Design the swinging arm that carries a robot's front caster. Take the centre of the caster's flat mounting face as datum.

- **Caster:** top plate 46 × 46 mm, four M4 screws on a 36 mm square. Its 40 × 15 mm wheel trails 14 mm, with its axle 32 mm below the face, and swivels all round.
- **Pivot:** an 8 mm h9 pin, parallel to the direction of travel, 100 mm to the right and 10 mm below. Its bearing block is 59 mm long over the bushes.
- **Guide:** a 9 mm post, 50 mm to the right, passes through the arm. A 16 mm shoulder below and a 17 mm buffer above stop the travel.
- **Spring:** 24 mm outside, round the post, pressing down on the arm.
- **Motion:** 1.8° down, 2.2° up.
- **Load:** 49 N up at the caster, balanced by 98 N at the post.

Dry indoor use; 3,000 a year.

The arm has to join a flat caster seat to a pivot lying 10 mm lower, and be stiff enough that the spring alone sets the wheel's force. A channel of 2 mm DC01 steel does both: laser-cut, bent twice and zinc plated. Its flanges run down into ears for the pin, which are reamed together to 8.03 mm after bending, so the holes line up.

The channel is 64 mm wide. Its 60 mm inside takes the 59 mm bearing block with little end play.

The flanges are 19 mm deep at the pivot but taper to 11 mm at the free end. At full depth they would come within about 1 mm of the swivelling wheel; tapered, they clear it by about 5 mm.

At the post the bending moment is 49 N × 50 mm = 2.5 N m, or about 7 MPa. The 12 mm guide hole leaves 1.5 mm round the post for the swing. Four 5.4 mm holes take press nuts for the caster's screws.

The part in CadQuery (millimetres):

```python
"""Sprung plate."""

import cadquery as cq


def grid(dx, dy, x=0, y=0):
    """The four corners of a hole pattern."""
    return [(x + i * dx / 2, y + j * dy / 2) for i in (1, -1) for j in (1, -1)]


CLINCH_HOLE = {3: 4.2, 4: 5.4, 5: 6.4}
SHEET, BEND_R = 2, 2  # thickness and inside bend radius
CASTER_H = 52
CASTER_SCREWS = grid(36, 36)
PIVOT_Y = -100
PIVOT_Z = 42
PIVOT_D = 8
PIVOT_BORE = PIVOT_D + 0.03
SPRUNG_W, SPRUNG_END, SPRUNG_FLANGE, SPRUNG_EAR = 64, 25, 11, 9
GUIDE_Y = -50
GUIDE_HOLE = 12


def sprung_flange():
    """The lower edge (y, z) of the caster arm's flanges, from the caster to the pivot's ear."""
    ear = PIVOT_Z - CASTER_H - SPRUNG_EAR
    return [(SPRUNG_END, -SPRUNG_FLANGE), (PIVOT_Y + SPRUNG_EAR, ear), (PIVOT_Y - SPRUNG_EAR, ear)]


tail = PIVOT_Y - SPRUNG_EAR

# the room between the flanges, under the sheet
inside = (
    cq.Workplane("XY")
    .box(SPRUNG_W - 2 * SHEET, -4 * tail, CASTER_H, centered=(True, True, False))
    .translate((0, 0, -CASTER_H))
    .edges("|Y and >Z")
    .fillet(BEND_R)
)

plate = (
    cq.Workplane("YZ")
    .polyline([*sprung_flange(), (tail, SHEET), (SPRUNG_END, SHEET)])
    .close()
    .extrude(SPRUNG_W / 2, both=True)
    .edges("|Y and >Z")
    .fillet(BEND_R + SHEET)
    .cut(inside)
)
plate = (
    plate.copyWorkplane(cq.Workplane("XY", origin=(0, 0, SHEET)))
    .pushPoints([(0, GUIDE_Y)])
    .hole(GUIDE_HOLE)
    .copyWorkplane(cq.Workplane("XY", origin=(0, 0, SHEET)))
    .pushPoints(CASTER_SCREWS)
    .hole(CLINCH_HOLE[4])
    .copyWorkplane(cq.Workplane("YZ", origin=(SPRUNG_W / 2, 0, 0)))
    .pushPoints([(PIVOT_Y, PIVOT_Z - CASTER_H)])
    .hole(PIVOT_BORE)
)

result = plate
```
